Job: the rear cover of a servo motor, IP55, over its encoder. Heights are from the rear bracket's gasket face, mm.

- Gasket: squeezed to 1.15. Use the bracket's deck, 54.9 across and 2.5 high, as centring and as a hard stop.
- Screws: M3 threads in the bracket at (16, 26) and quarter turns. Heads 5.5 × 3, sunk.
- Outline: 60 square, corners open beyond 20 from each centreline for the key to the mounting screws.
- Inside: 51 across to height 6, 48 across to 23.2, socket and wires 44 across to 28.5. The board is cut flat at 19.5 from the axis on the lead side, −x.
- Lead cap: seals on a flat 29.3 from the axis, 17 long from height 7, 19 wide. Its M2 screws, at height 14, y ±7.5, need 4.2 of thread and must not open into the room. Wires with a plug, 5.7 × 3.8 end on, pass at height 16; the lead's ferrule, 7.8 across flats, must be stopped there.
- End below height 49.

Die tools open straight. 30,000 a year.

A deep, closed shell at 30,000 a year, with threads and a heat-shedding metal wall, suits die casting in A380. Draft is 0.9° outside and 1.8° inside, so the core draws out through the mouth. What lies across the opening line, the lead flat and its 11 × 6.5 mm window, is milled.

The mouth is bored to 55 mm and slides over the deck. Behind it the room is 52.5 mm across, and the step between the two lands on the deck. That stop, not the screws, sets the gasket's 1.15 mm.

The end wall is 3 mm thick and its outside lies at 33.5 mm. Screw heads sit 6.5 mm deep in recesses. Pockets in the other corners thin out metal that would shrink.

A drilled M2 hole reaches in to 24.0 mm from the axis, where the plain wall has already ended. A rib behind each hole reaches about 23.0 mm and keeps it blind, still clear of the board's flat.

CAD program (CadQuery, mm):

```python
"""Encoder cover. z runs from the motor's mounting face to its rear; the brief's heights start at BRACKET_REAR, z = 91."""

import cadquery as cq
from math import atan2, cos, hypot, pi, radians, sin, sqrt, tan

SQUARE = 60
LOBE_HALF = 20  # half the width of a flat, up to the corner reliefs
RELIEF_R = 5
LOBE_R = 2.5
CORNER_HOLE = (16, 26)  # a cover screw in one corner of each flat; the other corner lies over one of the motor's tie screws, and has a pocket instead
BRACKET_REAR = 91
MOTOR_LENGTH = 124.5
PITCH = {2: 0.4, 2.5: 0.45, 3: 0.5}
DRILL_POINT = 140
GASKET_GAP = 1.15  # fitted
CAST_DRAFT = 2
CORE_DRAFT = 3.5
PILOT_EDGE = 0.3
BRACKET_DECK = 93.5  # top of the raised disc that centres the cover and carries the encoder
DECK_D = 55
COVER_FRONT = BRACKET_REAR + GASKET_GAP
COVER_DRAFT, COVER_CORE_DRAFT = 0.9, 1.8
COVER_EDGE = 1.2
COVER_ROOM_D = 52.5  # leaves a land that stops on the bracket's deck and sets the gasket's squeeze
COVER_END_T = 3
COVER_POCKET_W = 5.6
COVER_SEAT, COVER_RECESS_R = 118, 3.6
COVER_HOLE = 3.5
COVER_PAD = 29.3  # milled flat under the encoder cap, from the axis
COVER_RIB_X, COVER_RIB_W, COVER_RIB_Z = 22.5, 5, 102  # keep the holes for the encoder cap's screws blind
COVER_WINDOW_Z, COVER_WINDOW_L, COVER_WINDOW_W = 107, 11, 6.5
ENCODER_CAP_Z = 98
ENCODER_CAP_L = 17
ENCODER_CAP_W = 19
ENCODER_CAP_SCREWS = ((7, -7.5), (7, 7.5))


def quartered(x, y):
    return [(x, y), (-y, x), (-x, -y), (y, -x)]


COVER_SCREWS = quartered(*CORNER_HOLE)
TIE_SCREWS = quartered(*CORNER_HOLE[::-1])
ENCODER_CAP_TAPS = [(y, ENCODER_CAP_Z + x) for x, y in ENCODER_CAP_SCREWS]
CAP_TAP = (2, 4.2, 5)


def level(z):
    return cq.Workplane("XY", origin=(0, 0, z))


def lead_side(x, y, z):
    """A plane on the side of the leads, facing outward, with its x along the motor."""
    return cq.Plane(origin=(-x, y, z), xDir=(0, 0, 1), normal=(-1, 0, 0))


def half_section(*points):
    """Radius and z of each corner, for a revolve about z."""
    return cq.Workplane("XZ").polyline(points).close()


def body_outline():
    """The square with its four corner reliefs, which leave room for the mounting screws."""
    inner = LOBE_HALF + 1
    return (
        cq.Sketch()
        .rect(SQUARE, 2 * LOBE_HALF)
        .rect(2 * LOBE_HALF, SQUARE)
        .clean()
        .vertices(cq.selectors.BoxSelector((-inner, -inner, -1), (inner, inner, 1)))
        .fillet(RELIEF_R)
        .reset()
        .vertices(">X or <X or >Y or <Y")
        .fillet(LOBE_R)
        .reset()
    )


def tapped_hole(d, thread, drilled):
    """A hole that goes down from z = 0, is tapped to d over the thread's depth, and ends in the drill's point."""
    drill = d - PITCH[d]
    point = drill / 2 / tan(radians(DRILL_POINT / 2))
    return half_section(
        (0, 0), (d / 2, 0), (d / 2, -thread), (drill / 2, -thread), (drill / 2, -drilled), (0, -drilled - point)
    ).revolve(360, (0, 0), (0, 1))


def room_mouth():
    """The round room with its four pockets, rounded where they meet it."""
    room_r, half_w, rounding = COVER_ROOM_D / 2, COVER_POCKET_W / 2, 1.5
    pocket_end = (0.88 + 0.14 / 2) * hypot(*CORNER_HOLE)
    # centre of a rounding, along and across the pocket
    across = half_w + rounding
    along = sqrt((room_r + rounding) ** 2 - across**2)
    on_room = room_r / (room_r + rounding)

    def at(angle, u, v):
        return (u * cos(angle) - v * sin(angle), u * sin(angle) + v * cos(angle))

    first_x, first_y = TIE_SCREWS[0]
    mouth = level(COVER_FRONT).moveTo(*at(atan2(first_y, first_x), along, -half_w))
    for x, y in TIE_SCREWS:
        angle = atan2(y, x)
        following = angle + pi / 2
        mouth = (
            mouth.lineTo(*at(angle, pocket_end, -half_w))
            .tangentArcPoint(at(angle, pocket_end, half_w), relative=False)
            .lineTo(*at(angle, along, half_w))
            .tangentArcPoint(at(angle, along * on_room, across * on_room), relative=False)
            .tangentArcPoint(at(following, along * on_room, -across * on_room), relative=False)
            .tangentArcPoint(at(following, along, -half_w), relative=False)
        )
    return mouth.close()


def cover_room():
    """The room for the encoder, with a pocket in each corner that has no screw, a swelling under each screw's recess and a rib behind each screw of the cap."""
    ceiling = MOTOR_LENGTH - COVER_END_T
    swellings = (
        level(ceiling)
        .pushPoints(COVER_SCREWS)
        .circle(COVER_RECESS_R + COVER_END_T)
        .extrude(COVER_SEAT - MOTOR_LENGTH, taper=CORE_DRAFT)
    )
    rib = (
        level(ceiling)
        .placeSketch(cq.Sketch().rect(6, COVER_RIB_W).vertices().fillet(1.5).reset())
        .extrude(COVER_RIB_Z - ceiling, taper=COVER_CORE_DRAFT)
    )
    room = (
        room_mouth()
        .extrude(ceiling - COVER_FRONT, taper=COVER_CORE_DRAFT)
        .faces(">Z")
        .edges()
        .fillet(1)
        .cut(swellings)
    )
    for y, _ in ENCODER_CAP_TAPS:
        room = room.cut(rib.translate((-COVER_RIB_X - 6 / 2, y, 0)))
    return room


def cover_shell():
    """The cover as cast, with a recess for a screw head in one corner of each flat."""
    side = SQUARE / 4
    recess_outline = (
        cq.Sketch()
        .push([(CORNER_HOLE[0] - COVER_RECESS_R + side / 2, CORNER_HOLE[1] - COVER_RECESS_R + side / 2)])
        .rect(side, side)
        .reset()
        .vertices()
        .fillet(COVER_RECESS_R)
        .reset()
    )
    recess = (
        level(COVER_SEAT)
        .placeSketch(recess_outline)
        .extrude(MOTOR_LENGTH - COVER_SEAT + 1, taper=-CAST_DRAFT)
    )
    shell = (
        level(COVER_FRONT)
        .placeSketch(body_outline())
        .extrude(MOTOR_LENGTH - COVER_FRONT, taper=COVER_DRAFT)
        .faces(">Z")
        .edges()
        .fillet(COVER_EDGE)
    )
    for k in range(4):
        shell = shell.cut(recess.rotate((0, 0, 0), (0, 0, 1), 90 * k))
    return shell.cut(cover_room())


bore, cap_tap = DECK_D / 2, tapped_hole(*CAP_TAP)
pilot = half_section(
    (0, COVER_FRONT),
    (bore + PILOT_EDGE, COVER_FRONT),
    (bore, COVER_FRONT + PILOT_EDGE),
    (bore, BRACKET_DECK),
    (0, BRACKET_DECK),
).revolve(360, (0, 0), (0, 1))
screw_holes = (
    level(COVER_FRONT).pushPoints(COVER_SCREWS).circle(COVER_HOLE / 2).extrude(COVER_SEAT - COVER_FRONT)
)
pad = (
    cq.Workplane(lead_side(COVER_PAD, 0, ENCODER_CAP_Z + ENCODER_CAP_L / 2))
    .placeSketch(cq.Sketch().rect(ENCODER_CAP_L + 3, ENCODER_CAP_W + 3).vertices().fillet(3.5).reset())
    .extrude(1)
)
window = (
    cq.Workplane(lead_side(COVER_PAD, 0, COVER_WINDOW_Z))
    .slot2D(COVER_WINDOW_L, COVER_WINDOW_W)
    .extrude(-SQUARE / 6)
)

cover = cover_shell().cut(pilot).cut(screw_holes).cut(pad).cut(window)
for y, z in ENCODER_CAP_TAPS:
    cover = cover.cut(cq.Workplane(obj=cap_tap.val().moved(cq.Location(lead_side(COVER_PAD, y, z)))))

result = cover
```
